So that the operator can see what the gripper holds, a 170 g camera has to stand above the end of a robot's forearm. Two M5 screws, one 36 mm above the other, fix the part to the forearm's flat side; from the lower one, the middle of the camera's 28 × 30 mm foot lies 152 mm straight up, with M4 threads 9 mm above and below it. The hand swings up in front, so nothing may stand more than 20 mm ahead of the screws. Out of doors and in doorways the camera gets knocked: a sideways blow of 300 N must not bend the part. One is needed per robot, 40 a year.

All the faces to be joined lie in one plane, so a flat plate does the job: 4.76 mm thick, laser-cut, with no bends.

The blow decides the alloy. 300 N acts 116 mm above the upper M5 hole, which makes 35 N m. The plate is 33 mm wide there, or 27 mm without the hole, so the stress is about 336 MPa. 6061 yields near 276 MPa, while 7075-T6 holds to about 500.

The post is 188 mm tall. It starts 24 mm wide at the foot and widens rearward to 38 mm, so the front edge stays straight and only 12 mm ahead of the screws. Two 5.5 mm holes take the fixing screws and two 4.5 mm holes the camera's. The corners are rounded to 5 mm so that cables and gloves don't catch.

CAD program (build123d, mm):

```python
"""Camera post. x runs forward and y up from the elbow's axis, which puts the lower M5 hole at (505, 8); the forearm and the camera's foot lie against the face at z = 0."""

from build123d import *

THIN_PLATE = 4.76
FOREARM_RISE = 26
FORK_AT = 495
WRIST_CAMERA_AT = (505, 160)
WAY = {sign + axis: Vector(*[(k == i) * (1 if sign == "+" else -1) for k in range(3)]) for i, axis in enumerate("xyz") for sign in "+-"}
CLEAR = {3: 3.4, 4: 4.5, 5: 5.5, 6: 6.6, 8: 9, 10: 11, 12: 13.5}
DOWN = (Align.CENTER, Align.CENTER, Align.MAX)


def corners(a, b, centre=(0, 0)):
    return [(centre[0] + i * a, centre[1] + j * b) for i in (-1, 1) for j in (-1, 1)]


def spots(face, level, points):
    """Places on a face such as "+z", their z pointing out of it. Points give the other two coordinates in the order x, y, z."""
    k = "xyz".index(face[1])
    return [Location(Plane((*p[:k], level, *p[k:]), z_dir=WAY[face])) for p in points]


def across(axis, level):
    """The sketch plane square to an axis, with the coordinates of spots()."""
    return {"x": Plane.YZ.offset(level), "y": Plane.XZ.offset(-level), "z": Plane.XY.offset(level)}[axis]


def rounded(points, radius=0):
    """A polygon whose corners (x, y) or (x, y, radius) are rounded."""
    turn = sum(p[0] * q[1] - q[0] * p[1] for p, q in zip(points, [*points[1:], points[0]]))
    points = list(points) if turn > 0 else list(points)[::-1]
    with BuildSketch(mode=Mode.PRIVATE) as sketch:
        Polygon(*[p[:2] for p in points], align=None)
        for p in points:
            if r := p[2] if len(p) > 2 else radius:
                fillet(sketch.vertices().sort_by_distance((*p[:2], 0))[0], r)
    return sketch.sketch


def pad(sketch, axis, start, end, mode=Mode.ADD):
    """Extrudes a sketch along an axis from start to end."""
    extrude(across(axis, start) * sketch, amount=abs(end - start), dir=WAY[("+" if end > start else "-") + axis], mode=mode)


def holes(face, level, points, d, depth):
    """Plain holes; one at a metric thread's diameter is tapped."""
    with Locations(*spots(face, level, points)):
        Cylinder(d / 2, depth, align=DOWN, mode=Mode.SUBTRACT)


FORK_SCREWS = corners(11, 18, (FORK_AT + 21, FOREARM_RISE))
WRIST_CAMERA_SCREWS = [(WRIST_CAMERA_AT[0], WRIST_CAMERA_AT[1] + s * 9) for s in (-1, 1)]

y, z = WRIST_CAMERA_AT
with BuildPart() as part:
    pad(rounded([(y - 12, -2), (y + 12, -2), (y + 12, z + 26), (y - 26, z + 26), (y - 26, 70)], 5), "z", -THIN_PLATE, 0)
    holes("+z", 0, FORK_SCREWS[:2], CLEAR[5], THIN_PLATE)
    holes("+z", 0, WRIST_CAMERA_SCREWS, CLEAR[4], THIN_PLATE)

result = part.part
```
